- Sliding piston of a cornet's first valve; 500 a year. It steers the air past or through a loop of tube.
- Runs in a honed bore of 17.5 mm, oiled and airtight, in wet breath.
- Datum: the centre height of the lowest ports, valve at rest. The casing's ports are 11.6 mm wide. Bearing, anticlockwise from above, and height:
  - inlet 0°, 7.5 mm
  - outlet 115°, 0 mm
  - loop upper 210°, 16.9 mm
  - loop lower 235°, 0 mm
- At rest the inlet meets the outlet. Pressed down 15 mm, the inlet meets the upper loop port, and the lower loop port meets the outlet.
- A tube of 14 mm outside and 11.5 mm bore is soldered on top, its end face 43 mm above the datum. Its inside must stay clear from 6 mm above that face. A fixed guide in its slots there keeps the piston from turning; a jig lines the slots up with the ports for soldering.
- The bottom cap's floor is 35 mm below the datum.
- Two similar pistons belong to the neighbouring casings; the player must tell them apart.
- It should be light under the finger.

Three air ways must cross inside a 17.5 mm bore. Liners this tight can't be bent, so shell and ways are investment cast in one, in CC754S brass. The ways are 11 mm, a little under the ports, which leaves castable walls of 1.1 mm. Only the skin between the two mouths of the way out of the loop is thinner: 1.0 mm at its middle, less toward the mouths. The room round them is hollow to save weight, and 8 mm openings at both ends let the core out.

The body is 53 mm long, from 10 mm below the datum to 43 mm above, which covers every port at both ends of the stroke and leaves 10 mm over the cap's floor when pressed. It is ground to 17.41 mm, nickel-plated, and lapped until 0.03 mm of nickel is left, with 0.03 mm clearance on diameter.

A tapered nose, 1.2 mm by 2 mm, leads it into the bore. The spigot on top is 11.45 mm by 5 mm, for solder. One dot underneath marks it as the first.

CAD program (FreeCAD, mm):

```python
"""First piston. Its axis is z; the brief's datum is at z = 40 (LOW_Z)."""

import FreeCAD as App
import Part
from FreeCAD import Vector
from math import cos, hypot, radians, sin

SOLDER_GAP = 0.05
STROKE = 15
LOW_Z = 40
MID_Z = LOW_Z + STROKE / 2
SPAN, LEAN = 18, 20  # leg centres of the valve slides; slides 1 and 3 lean
RISE = SPAN * cos(radians(LEAN))
PORTS = {  # bearing and height of the two through ports and the two loop ports
    1: dict(mid=(0, MID_Z), low=(115, LOW_Z), upper=(210, LOW_Z + RISE), lower=(235, LOW_Z)),
    2: dict(mid=(180, MID_Z), low=(0, LOW_Z), upper=(270, LOW_Z + SPAN), lower=(270, LOW_Z)),
    3: dict(mid=(270, MID_Z), low=(180, LOW_Z), upper=(0, LOW_Z + RISE), lower=(35, LOW_Z)),
}
CASING_BORE = 17.5
PISTON_PLAY, NICKEL = 0.03, 0.03  # the play and the plate that are left after lapping
PISTON_D, PISTON_Z, PISTON_TOP = CASING_BORE - PISTON_PLAY - 2 * NICKEL, 30, 83
PISTON_WALL, PISTON_VENT, SPIGOT_L, NOSE, NOSE_L = 1.1, 8, 5, 1.2, 2
DOT_D, DOT_DEPTH, DOT_R, DOT_STEP = 1, 0.2, 5.6, 25
PASSAGE_D = 11  # a little under the casing's ports, to leave a castable wall between the ways
WAYS = {  # how far the middle of each way lies off the piston's axis (less if its ports are nearly opposite), and over the line between them
    1: [(1, -2.9), (2.2, -1.1), (2, -0.2)],
    2: [(0, -1.3), (2.5, 0.3), (1.7, 2)],
    3: [(2.1, -1.7), (2.8, -0.1), (2.1, 1.5)],
}
BARREL_BORE = 11.5


def radial(r, angle, z):
    return Vector(r * cos(radians(angle)), r * sin(radians(angle)), z)


def turned(*points):
    """A round piece about z, from its half section in (radius, z)."""
    section = [Vector(r, 0, z) for r, z in points]
    face = Part.Face(Part.makePolygon(section + section[:1]))
    return face.revolve(Vector(0, 0, 0), Vector(0, 0, 1), 360)


def passages(valve, d):
    """The piston's three ways, as rings through the port centres: straight on, then out of and into the loop."""
    ports, rings = PORTS[valve], []
    ends = (
        (ports["mid"], ports["low"], 0),
        (ports["low"], ports["lower"], STROKE),
        (ports["mid"], ports["upper"], STROKE),
    )
    for (a, b, lift), (swing, dip) in zip(ends, WAYS[valve]):
        p, q = (radial(PISTON_D / 2, bearing, z + lift) for bearing, z in (a, b))
        half = (p + q) * 0.5
        inward = swing / max(hypot(half.x, half.y), swing + 1)
        middle = Vector(half.x * inward, half.y * inward, half.z + dip)
        circle = Part.Circle(p, middle, q)
        centre, normal = circle.Center, circle.Axis
        x_dir = centre - middle
        ring = Part.makeTorus(circle.Radius, d / 2)
        ring.Placement = App.Placement(centre, App.Rotation(x_dir, normal.cross(x_dir), normal, "ZXY"))
        rings.append(ring)
    return rings


def piston_room(valve):
    """The hollow round the three liners, open at both ends."""
    r, low, high = PISTON_D / 2 - PISTON_WALL, PISTON_Z + PISTON_WALL, PISTON_TOP - PISTON_WALL
    room = turned((0, low), (r - NOSE * 0.6, low), (r, low + NOSE_L * 0.6), (r, high), (0, high))
    room = room.cut(passages(valve, PASSAGE_D + 2 * PISTON_WALL))
    for z, length in ((PISTON_Z - 4, 4 + PISTON_WALL), (high, 4 + PISTON_WALL + SPIGOT_L)):
        room = room.fuse(Part.makeCylinder(PISTON_VENT / 2, length, Vector(0, 0, z)))
    return room


def piston_blank():
    r, spigot = PISTON_D / 2, (BARREL_BORE - SOLDER_GAP) / 2
    return turned((0, PISTON_Z), (r - NOSE, PISTON_Z), (r, PISTON_Z + NOSE_L), (r, PISTON_TOP), (spigot, PISTON_TOP),
                  (spigot, PISTON_TOP + SPIGOT_L), (0, PISTON_TOP + SPIGOT_L))


def dots(valve):
    """One, two or three under the piston tell which casing it is lapped to."""
    return [
        Part.makeCylinder(DOT_D / 2, DOT_DEPTH, radial(DOT_R, DOT_STEP * k, PISTON_Z))
        for k in range(valve)
    ]


valve = 1

# liners this tight can't be bent, so they are cast with the shell instead of brazed in
result = (
    piston_blank()
    .cut(piston_room(valve))
    .cut(passages(valve, PASSAGE_D))
    .cut(dots(valve))
    .removeSplitter()
)
Part.show(result)
```
